- Top half of a 135 g toy quadcopter's body, arms and motor pods. Datum: floor under the centre; y to the tail, z up.
- Lower half meets it at z 57. 1.7 mm screws rise 31 mm along each arm line (from (16, 6), 51° to x), inside cups 3.8 mm wide and 1.2 deep, and 22 mm inboard of each rotor.
- Rotors at (±78, ±78), pods at 38° to x. Each drive shows through the top: 10.3 mm round at the rotor, 9.4 mm round 13 mm inboard, a 7.6 mm bridge between. Its 12.4 mm tube ends at z 58.4 and pushes up with 0.6 N.
- Each guard sits at z 66.2: screw 13.4 mm outboard, into a boss of the lower half that ends at z 59; 2 mm pegs at radius 8.2, ±60°.
- Lenses: 30 x 5.4 mm, clipped in 40 to 70 mm along each arm; a U at the nose, z 61 to 70.
- Plugs inside reach z 69.2; the tallest, with 0.8 mm leads, stand at (±12, ±10.6).
- Indoor crashes; 100,000 a year.

A thin, tough cover with many fixings suits one ABS injection moulding. Walls are about 1 mm, and ribs 0.9 mm thick cross each arm at 24 and 37 mm. The blend between each arm and the body's flank is cored from below to a wall of 1 to 1.4 mm: solid, it would be up to 3.5 mm thick, and would sink and slow the moulding. A crash starts cracks in sharp inside corners, so the roots of the arms' bosses and ribs and the edge of each pod's roof are rounded to 0.5 mm. The other inside corners, such as the roots of the pods' bosses, lie too close to their neighbours to be modelled so. They are still sharp in the program, so the mould drawing must ask for the same 0.5 mm there, where each is an outside edge of the core's steel.

The edge lies flat at z 57, so the mould parts simply. The bosses and ribs inside point down and are drafted. Only the nose window faces forward and needs a slide.

Each arm boss is 3.6 mm across and enters its 3.8 mm cup, which lines the halves up before the screw bites. In each pod two 1.4 mm ribs come down to the tube's top at z 58.4 and hold the drive against its lift. The openings follow the drive's outline with 0.15 mm all round.

The pod top is at z 65.3. Three small footings rise 0.9 mm above it, so the guard rests on defined faces. Under each arm lens a slot with two catches takes its clips. The canopy's ridge rises to z 81, but the motor plugs stand 12 mm to each side of it. Over the rear pair the roof's inside is near z 72, which leaves the leads about 3 mm to bend above their plugs: enough for 0.8 mm wire, with little to spare.

CAD program (FreeCAD, mm):

```python
"""Upper shell."""

import math
import FreeCAD as App
import Part
from FreeCAD import Vector

HALF_SPAN = 78  # rotor axes from the middle, in x and in y
POD_ANGLE = 38  # pod, carrier and guard point this far from the x axis
ARM_ROOT, ARM_ANGLE = (16, 6), 51  # an arm's line runs from here to its motor
SEAM = 57  # height of the parting between the shells
WALL = 1.0
DRAFT = 1.0
ROOT_R = WALL / 2  # at the roots of the arms' bosses and ribs, and round the pods' roofs; the mould drawing must ask for it in the other inside corners
RAIL_STEPS = [0, 4, 9, 18, 33, 51, 77, 101, 115, 122]
RIDGE = [(0, -50, 57), (0, -49.3, 61), (0, -47, 65.6), (0, -41, 72), (0, -28, 78.9), (0, -10, 81.1), (0, 16, 77.3), (0, 39, 70.2), (0, 51, 63.4), (0, 54, 57)]
CREASE = [(4, -49.95, 57), (4, -49.25, 61), (4.2, -46.95, 65.6), (4.8, -40.9, 71.9), (6.8, -27.8, 78), (8.5, -10, 79.6), (8.3, 16, 75.9), (6, 38.7, 69.5), (4.4, 50.8, 63.2), (4, 53.9, 57)]
CHEEK = [(10, -49.4, 57), (10, -48.7, 61), (10.2, -46.4, 65.5), (10.7, -40.4, 71.2), (12, -27.4, 75.4), (13.2, -10, 75.4), (13, 16, 72), (11, 38, 67.3), (9.3, 50, 62.5), (9, 53.2, 57)]
SHOULDER = [(15.5, -47.6, 57), (15.5, -47, 61), (15.7, -44.8, 65.2), (16.2, -39.3, 70), (17.2, -27, 72.8), (18.1, -10, 72), (17.9, 16, 68.7), (15.9, 37, 65), (14.1, 48.6, 61.5), (13.5, 51.6, 57)]
WAIST = [(18, -45.4, 57), (18.3, -44, 57), (18.8, -41.4, 57), (19.7, -36.5, 57), (21, -25.5, 57), (21.8, -10, 57), (21.6, 16, 57), (19.4, 35.5, 57), (17.1, 45.5, 57), (16.1, 49.2, 57)]
BEAD = [(0.3, 0.8), (1.5, 0.7), (1.9, -0.4)]  # the raised edge of each flank: outward, and off the skin
ARM_ROWS = [(-6, 12.6), (8, 11.6), (22, 10.3), (36, 9.1), (50, 8.1), (62, 7.5), (72, 7.1), (82, 6.8)]
CROWN, CROWN_FALL = 70.4, 0.1  # top of the arm at its root, and its fall per mm
ARCH = [(1, 0), (0.94, 0.8), (0.45, 1.2)]  # control points of half the arm's section
HAUNCH_SEAM = (57, (25.9, 33.5), (20.5, 28.1), (19.2, 35.6))
HAUNCH_UPPER = [HAUNCH_SEAM, (60.5, (25.1, 31.7), (20, 26.7), (18.9, 33.7)), (63.5, (23.9, 28.6), (19.8, 24.7), (18.8, 30.3)), (66, (22.4, 24.3), (19.6, 21.9), (18.8, 25.6)), (67.8, (21.3, 19.2), (19.3, 18.2), (18.5, 20.1))]
POD_BLEND = 2.5
ARM_SCREW = 31  # along the arm
ARM_RIBS = (24, 37)
POD_TOP = 65.3
POD_UPPER = [(56.5, 17, -19.4, 14), (59, 16.8, -19.2, 13.85), (61.5, 16.2, -18.7, 13.4), (63.7, 15.2, -17.5, 12.6), (65.6, 13.7, -15.2, 11.2)]
POD_CHEEK_X, POD_CHEEK = -5, [(63.2, 5.4, 10.6), (67, 4, 7.4)]  # raised cheeks beside the carrier's bridge: rows (z, half length, half width)
HOLD_DOWN_T = 1.4  # two ribs in the upper pod bear on the motor tube's top
POD_SCREW = 13.4  # the guard's screw, outboard of the rotor
TAIL_SCREW = -22  # the carrier's screw
POD_JOINT = 59  # where the two bosses of the guard's screw meet
PILOT = 1.3
CLEAR = 1.9
BOSS_D = 3.6
MODULE = 0.4
PINION_TEETH = 12
GEAR_TEETH = 53
CENTRES = MODULE * (PINION_TEETH + GEAR_TEETH) / 2
TUBE_D = 12.4
TUBE_TOP = 58.4
CAP_D = 9.4
CAP_TOP = 67.5
BRIDGE_W = 7.6
CROWN_D = 10.3
PLAY = 0.15  # of the carrier in the shells
GUARD_SWEEP = 60
GUARD_FOOT = 66.2
GUARD_BOSS_D = 5.2
GUARD_PEG_R = 8.2
GUARD_PEG_D = 2
FOOTING_D = 4
NOSE_WINDOW = [(12.8, 60.8), (15, 61.5), (15.6, 68.9), (14.1, 69.9), (13.4, 65.3), (12.6, 64.6)]
NOSE_BACK = -32
LENS_FROM = 40
LENS_TO = 70
LENS_W = 5.4
LENS_TIP = 2.6
LENS_SUNK = 1
LEG_L = 4.4

# the shells are drawn for this corner and mirrored
POD = App.Placement(Vector(HALF_SPAN, HALF_SPAN, 0), App.Rotation(Vector(0, 0, 1), POD_ANGLE))
ARM = App.Placement(Vector(*ARM_ROOT, 0), App.Rotation(Vector(0, 0, 1), ARM_ANGLE))


def polar(r, angle, x=0):
    return (x + r * math.cos(math.radians(angle)), r * math.sin(math.radians(angle)))


GUARD_PEGS = [polar(GUARD_PEG_R, way * GUARD_SWEEP) for way in (1, -1)]


def crown(along):
    return CROWN - CROWN_FALL * along


def polygon(points):
    points = [Vector(*p) for p in points]
    return Part.Face(Part.makePolygon([*points, points[0]]))


def spline(points, steps, closed=False):
    curve = Part.BSplineCurve()
    curve.interpolate(Points=points, PeriodicFlag=closed, Parameters=[float(s) for s in steps])
    return curve.toShape()


def bezier(*points):
    curve = Part.BezierCurve()
    curve.setPoles(list(points))
    return curve.toShape()


def loft(sections, solid=True, ruled=False):
    return Part.makeLoft(sections, solid, ruled, False, 8)


def pillar(x, y, d, z0, z1, draft=DRAFT):
    """Round, d across at z0, and narrowing toward z1 by the draft (widening, if that is negative)."""
    h, base, way = abs(z1 - z0), Vector(x, y, z0), Vector(0, 0, z1 - z0)
    if draft:
        return Part.makeCone(d / 2, d / 2 - h * math.tan(math.radians(draft)), h, base, way)
    return Part.makeCylinder(d / 2, h, base, way)


def slab(x0, x1, y0, y1, z0, z1, draft=DRAFT):
    """Square, with these sides at z0, and narrowing toward z1 in the same way."""
    lean = abs(z1 - z0) * math.tan(math.radians(draft))
    a, b = [[(x0 + k, y0 + k, z), (x1 - k, y0 + k, z), (x1 - k, y1 - k, z), (x0 + k, y1 - k, z)] for k, z in ((0, z0), (lean, z1))]
    walls = [polygon([a[i - 1], a[i], b[i], b[i - 1]]) for i in range(4)]
    return sewn([*walls, polygon(a), polygon(b)])


def sewn(faces):
    shell = Part.makeCompound(faces)
    shell.sewShape()
    return Part.Solid(shell)


def both_sides(points):
    return [*points, *((-a, b) for a, b in reversed(points))]


def four_ways(*shapes):
    """Shapes of the rear right corner, with their mirror images in the other three."""
    corner = Part.makeCompound(list(shapes))
    side = Part.makeCompound([corner, corner.mirror(Vector(0, 0, 0), Vector(0, 1, 0))])
    return [*side.Solids, *side.mirror(Vector(0, 0, 0), Vector(1, 0, 0)).Solids]


def new_edges(shape, *before):
    """The edges of a shape that do not lie on those of the shapes it was made from."""
    old = Part.makeCompound([e for s in before for e in s.Edges])
    middle = lambda e: Part.Vertex(e.valueAt((e.FirstParameter + e.LastParameter) / 2))
    return [e for e in shape.Edges if old.distToShape(middle(e))[0] > 0.01]


def rail(points):
    return spline([Vector(*p) for p in points], RAIL_STEPS)


def bead_rails(points):
    """Three rails beside the shoulder, which give the flank its raised edge."""
    ways = [Vector(*b) - Vector(*a) for a, b in zip([points[0], *points], [*points[1:], points[-1]])]
    ways[0], ways[-1] = Vector(0, 0, 1), Vector(0, 0, -1)
    off = [Vector(0, -w.z, w.y).normalize() for w in ways]
    return [[Vector(*p) + Vector(out, 0, 0) + n * high for p, n in zip(points, off)] for out, high in BEAD]


def sunk(rails, wall):
    """The rails of a faceted skin, moved inward by the wall."""
    steps = [a + (b - a) * k / 2 for a, b in zip(RAIL_STEPS, RAIL_STEPS[1:]) for k in (0, 1)] + RAIL_STEPS[-1:]
    grid = [[r.valueAt(s) for s in steps] for r in rails]
    moved = []
    for i, row in enumerate(grid):
        points = []
        for k, p in enumerate(row):
            along = rails[i].tangentAt(steps[k])
            before = p - grid[i - 1][k] if i else Vector(1, 0, 0)
            after = grid[i + 1][k] - p if i + 1 < len(grid) else before
            m, n = [across.cross(along).normalize() for across in (before, after)]
            if i + 1 == len(grid):
                m = n = Vector(along.y, -along.x, 0).normalize()
            q = p - (m + n) * (wall / (1 + m.dot(n)))
            points.append(Vector(q.x if i else 0, q.y, SEAM if abs(p.z - SEAM) < 1e-6 else q.z))
        moved.append(spline(points, steps))
    return moved


def hull(wall=0.0):
    if wall:
        corner = [Vector(*p) + (Vector(*p) - Vector(*q)).normalize() * BEAD[1][0] for p, q in zip(SHOULDER, CHEEK)]
        rails = sunk([rail(r) for r in (RIDGE, CREASE, CHEEK, corner, WAIST)], wall)
    else:
        rails = [rail(r) for r in (RIDGE, CREASE, CHEEK, SHOULDER, *bead_rails(SHOULDER), WAIST)]
    groups = [rails[:2], rails[1:4], *zip(rails[3:], rails[4:])]
    facets = [loft([Part.Wire([r]) for r in group], False, len(group) == 2).Faces[0] for group in groups]
    skin = Part.makeCompound([*facets, *(f.mirror(Vector(0, 0, 0), Vector(1, 0, 0)) for f in facets)])
    skin.sewShape()
    rim = [e for e in skin.Edges if e.BoundBox.ZMax < SEAM + 1e-3]
    return sewn([*skin.Faces, Part.Face(Part.Wire(Part.sortEdges(rim)[0]))])


def arm(wall=0.0):
    sections = []
    foot = SEAM - 0.3
    for along, half in ARM_ROWS:
        high = crown(along) - wall - foot
        arch = [Vector(along, y * (half - wall), foot + z * high) for y, z in both_sides(ARCH)]
        sections.append(Part.Wire([bezier(*arch), Part.makeLine(arch[-1], arch[0])]))
    whole = on_arm(loft(sections))[0]
    return whole.common(Part.makeBox(100, 100, 50, Vector(0, 0, SEAM))).Solids[0]


def egg(z, nose, tail, half):
    turns = [math.radians(180 + 30 * k) for k in range(12)]
    reach = lambda t: (nose - tail) / 2 * math.cos(t) + (nose + tail) / 2 * math.cos(t) ** 2
    points = [Vector(reach(t), half * math.sin(t) * (1 - 0.28 * min(math.cos(t), 0) ** 2), z) for t in turns]
    return Part.Wire([spline(points, range(13), True)])


def pod(wall=0.0):
    rows, sections = POD_UPPER, []
    for a, row, b in zip([rows[0], *rows], rows, [*rows[1:], rows[-1]]):
        inward = [wall * math.hypot(1, (b[i] - a[i]) / (b[0] - a[0])) for i in (1, 2, 3)]
        sections.append(egg(row[0], row[1] - inward[0], row[2] + inward[1], row[3] - inward[2]))
    end = POD_TOP - wall
    cup = loft(sections).common(Part.makeBox(60, 60, end - SEAM, Vector(-30, -30, SEAM))).Solids[0]
    if wall:
        cup = cup.makeFillet(ROOT_R, [e for e in cup.Edges if e.CenterOfMass.z > end - 0.01])
    return on_pod(cup)[0]


def pod_cheeks(wall=0.0):
    rings = []
    for z, long, wide in POD_CHEEK:
        middle = Vector(POD_CHEEK_X, 0, z - wall)
        ring = Part.Ellipse(middle + Vector(0, wide - wall, 0), middle - Vector(long - wall, 0, 0), middle)
        rings.append(Part.Wire([ring.toShape()]))
    return on_pod(loft(rings))[0]


def haunch(wall=0.0):
    """The blend between arm and flank or, with a wall, the room behind it, which opens into those of arm and hull."""
    sections = []
    for z, *points in HAUNCH_UPPER:
        points = [Vector(x, y, z) for x, y in points]
        curve = bezier(*points)
        ways = [curve.tangentAt(t) for t in (curve.FirstParameter, curve.getParameterByLength(curve.Length / 2), curve.LastParameter)]
        # inward and down, since the blend slopes; the end at the flank goes deeper, to reach the hull's room
        a, corner, b = [p + Vector(-k * way.y, k * way.x, -0.7) * wall for p, way, k in zip(points, ways, (1, 1.3, 2))]
        back = corner - Vector(1, 2, 0) * (1 + wall)
        sections.append(Part.Wire([bezier(a, corner, b), Part.makeLine(b, back), Part.makeLine(back, a)]))
    return loft(sections)


def limb_outside():
    """Arm and pod as one body, blended where they meet."""
    parts = [arm(), pod()]
    limb = parts[0].fuse(parts[1]).removeSplitter()
    limb = limb.makeFillet(POD_BLEND, [e for e in new_edges(limb, *parts) if abs(e.CenterOfMass.z - SEAM) > 0.01])
    return limb.fuse(haunch())


def on_pod(*shapes):
    return [s.transformed(POD.toMatrix()) for s in shapes]


def on_arm(*shapes):
    return [s.transformed(ARM.toMatrix()) for s in shapes]


def lens_outline(grow=0.0):
    """The arm lens seen from above: blunt at the body, pointed at the pod."""
    a, b, half, tip = LENS_FROM - grow, LENS_TO + grow, LENS_W / 2 + grow, LENS_TIP / 2 + grow
    side = [(a, tip), (a + 1.4, half), (b - 5, half), (b, tip)]
    return [*side, *((x, -y) for x, y in reversed(side))]


def on_crown(outline, low, high):
    """An upright prism whose ends follow the arm's crown, from low to high above it."""
    return polygon([(x, y, crown(x) + low) for x, y in outline]).extrude(Vector(0, 0, high - low))


def strip(x0, x1, half):
    return [(x0, half), (x1, half), (x1, -half), (x0, -half)]


def nose_prism(outline):
    """The nose lens's U, drawn through the nose from the front."""
    return polygon([(x, -60, z) for x, z in both_sides(outline)]).extrude(Vector(0, NOSE_BACK + 60, 0))


def upper_outside():
    footings = on_pod(pillar(POD_SCREW, 0, GUARD_BOSS_D - 0.4, GUARD_FOOT, POD_TOP - 4.5, -DRAFT), *(pillar(x, y, FOOTING_D, GUARD_FOOT, POD_TOP - 0.5, -DRAFT) for x, y in GUARD_PEGS))  # the guard's footings
    limb = limb_outside().fuse([pod_cheeks(), *footings]).removeSplitter()
    return hull().fuse(four_ways(*limb.Solids)).removeSplitter()


def upper_room():
    """The hollow of the upper shell, round its bosses, ribs and lens seats."""
    whole = arm(WALL)
    ribs = on_arm(pillar(ARM_SCREW, 0, BOSS_D, SEAM, CROWN, -DRAFT), *(slab(x - 0.45, x + 0.45, -12, 12, crown(x) - 4.5, CROWN, -DRAFT) for x in ARM_RIBS))
    limb = whole.cut(ribs)
    limb = limb.makeFillet(ROOT_R, [e for e in new_edges(limb, whole, *ribs) if e.CenterOfMass.z > SEAM + WALL])  # the roots of boss and ribs
    limb = limb.fuse([pod(WALL), pod_cheeks(WALL), haunch(WALL)]).removeSplitter()
    seats = on_pod(pillar(POD_SCREW, 0, BOSS_D, POD_JOINT, POD_TOP, -DRAFT), pillar(TAIL_SCREW, 0, BOSS_D, SEAM, POD_TOP, -DRAFT))
    seats += on_arm(on_crown(lens_outline(WALL), -LENS_SUNK - WALL, 0))
    for x, end in ((LENS_FROM - WALL, LENS_FROM), (LENS_TO, LENS_TO)):  # catches for the lens's barbs
        seats += on_arm(slab(x - 0.05, x + WALL + 0.05, -2, 2, crown(end) - LENS_SUNK - LEG_L + 1.1, CROWN, -0.6))
    limb = limb.cut(seats)
    holes = on_arm(on_crown(strip(LENS_FROM - 0.05, LENS_TO + 0.05, LENS_TIP / 2), -LENS_SUNK - LEG_L, -LENS_SUNK))  # the slot under the lens
    holes += on_pod(pillar(TAIL_SCREW, 0, PILOT, SEAM, SEAM + 4.6, 0), pillar(POD_SCREW, 0, CLEAR, POD_JOINT - 0.5, GUARD_FOOT, 0))
    holes += [*on_arm(pillar(ARM_SCREW, 0, PILOT + 0.1, SEAM, SEAM + 8, 0.6)), *on_pod(pillar(-CENTRES, 0, TUBE_D + 2 * PLAY, SEAM, TUBE_TOP + PLAY))]
    limb = limb.fuse(holes)
    hold_downs = []
    for side in (-1, 1):
        across = sorted((side * (CAP_D / 2 + 0.5), side * TUBE_D))
        hold_downs += on_pod(slab(-CENTRES - HOLD_DOWN_T / 2, -CENTRES + HOLD_DOWN_T / 2, *across, TUBE_TOP, POD_TOP, -DRAFT))
    limb = limb.cut(hold_downs)
    return hull(WALL).fuse(four_ways(*limb.Solids))


def keyhole(grow, z):
    """What the carrier shows above the pod."""
    big, small, half = CROWN_D / 2 + grow, CAP_D / 2 + grow, BRIDGE_W / 2 + grow
    a = -math.sqrt(big ** 2 - half ** 2)
    b = -CENTRES + math.sqrt(small ** 2 - half ** 2)
    return Part.Face(Part.Wire([
        Part.Arc(Vector(a, -half, z), Vector(big, 0, z), Vector(a, half, z)).toShape(),
        Part.makeLine(Vector(a, half, z), Vector(b, half, z)),
        Part.Arc(Vector(b, half, z), Vector(-CENTRES - small, 0, z), Vector(b, -half, z)).toShape(),
        Part.makeLine(Vector(b, -half, z), Vector(a, -half, z)),
    ]))


def upper_openings():
    steel = on_pod(keyhole(PLAY, CAP_TOP).extrude(Vector(0, 0, POD_TOP - 5 - CAP_TOP)))
    steel += on_pod(*(pillar(x, y, GUARD_PEG_D + 0.2, GUARD_FOOT, POD_TOP - WALL, 0) for x, y in GUARD_PEGS))
    steel += on_arm(on_crown(lens_outline(0.1), -LENS_SUNK, 2))
    return four_ways(*steel)


shell = upper_outside().cut(upper_room().Solids)
shell = shell.cut([*upper_openings(), nose_prism(NOSE_WINDOW)])

result = shell.removeSplitter()
Part.show(result)
```
